Between a robot's wheel shaft and its plastic wheel sits a piece that passes on up to 14.8 N m and turns in a fixed lip seal, in mud and grit. Measured outward from the bearing's inner ring (12 bore, 17.1 outside, edges chamfered 0.3), the seal for an 18 mm shaft lies from 2 to 9 mm and the fixed housing ends at 9; the shaft's hexagon, 9.95 across flats, ends at 22 and continues as an M8 thread, whose nut presses a 40 mm washer against this piece with about 9.4 kN. The wheel has a 24.3 mm hexagon socket from 12.5 to 24.04, with a 41 mm recess on its inner side, and 100 pieces are needed a year.

The nut's force should run through metal, so the piece is 24 mm long: it stands 2 mm past the shaft's hexagon and takes the washer itself. Its inner end is 17 mm across with a 12 mm countersink, so it touches only the bearing's inner ring; between that ring's chamfers 9.4 kN on 89 mm² is about 105 MPa, easy for 42CrMo4 steel.

It is turned from quenched and tempered 42CrMo4 bar, the 24 mm outer hexagon milled and the 10 mm inner one broached. At 14.8 N m each inner flat carries about 1.3 kN on half its width over 20 mm, a mean of 22 MPa. The 18 mm boss runs in the seal, and bare aluminium would be too soft there: a lip seal needs at least 45 HRC under it, about 425 HB, and 7075-T6 has about 150 HB, so grit would score it and let mud through to the bearing. That is why the piece is steel. Its boss is ground without spiral marks, then the piece is nitrocarburised to at least 600 HV, about 55 HRC, and oxidised against rust, and the boss is polished to Ra 0.2 to 0.8 µm. The treatment adds at most about 0.01 mm to each face, which leaves the inner hexagon at least 0.03 of its 0.05 mm play on the shaft. The piece weighs about 73 g, where aluminium would weigh 26, and its wear in grit is still to be tested.

A 40 mm flange, 2.5 thick, backs the wheel and clears the housing by 1 mm. The outer hexagon's end is chamfered to lead the wheel on.

The part in build123d (millimetres):

```python
"""Hex adapter. Its boss runs in the lip seal and bears on the inner ring. The wheel nut clamps washer, adapter, both inner rings and their spacer against the shaft's collar. z points outward, and the outer face of the inner ring that it bears on lies at z = 50."""

from build123d import *

BEARING_W = 8
BEARING_Z = 26
SPACER_L = 8
CLIP_Z = BEARING_Z + 2 * BEARING_W + SPACER_L
SEAL_BORE = 18  # the boss: 42CrMo4, ground without spiral marks, nitrocarburised to at least 600 HV, oxidised, polished to Ra 0.2 to 0.8 µm
DRIVE_AF = 10
HEX_AF = 24
FLANGE_D = 40
FLANGE_Z = 60
RIM_SEAT = 62.5
HEX_END = 74
UP = (Align.CENTER, Align.CENTER, Align.MIN)
CUT = Mode.SUBTRACT


def outline(plane, *points, corners=0):
    """A polygon on a plane, its corners rounded if asked."""
    with BuildSketch(plane) as sketch:
        Polygon(*points, align=None)
        if corners:
            fillet(sketch.vertices(), corners)
    return sketch.sketch


def spin(*points, mode=Mode.ADD):
    """Revolves a half section of (radius, z) points about z."""
    revolve(outline(Plane.XZ, *points), Axis.Z, mode=mode)


def hexagon(flats, z0, z1, mode=Mode.ADD):
    """A hexagon on the z axis, with its corners on x."""
    with BuildSketch(Plane.XY.offset(z0)) as sketch:
        RegularPolygon(flats / 2, 6, major_radius=False)
    extrude(sketch.sketch, z1 - z0, mode=mode)


boss, flange, flat, hole = SEAL_BORE / 2, FLANGE_D / 2, HEX_AF / 2 - 0.3, DRIVE_AF / 2 + 1
with BuildPart() as adapter:
    hexagon(HEX_AF, RIM_SEAT, HEX_END)
    spin((0, RIM_SEAT), (flat + 3, RIM_SEAT), (flat + 3, HEX_END - 3), (flat, HEX_END), (0, HEX_END), mode=Mode.INTERSECT)
    spin((0, CLIP_Z), (boss - 0.5, CLIP_Z), (boss, CLIP_Z + 1), (boss, FLANGE_Z), (flange, FLANGE_Z), (flange, RIM_SEAT), (0, RIM_SEAT))
    hexagon(DRIVE_AF, CLIP_Z, HEX_END, CUT)
    with Locations((0, 0, CLIP_Z)):
        Cone(hole, hole - 2, 2, align=UP, mode=CUT)

result = adapter.part
```
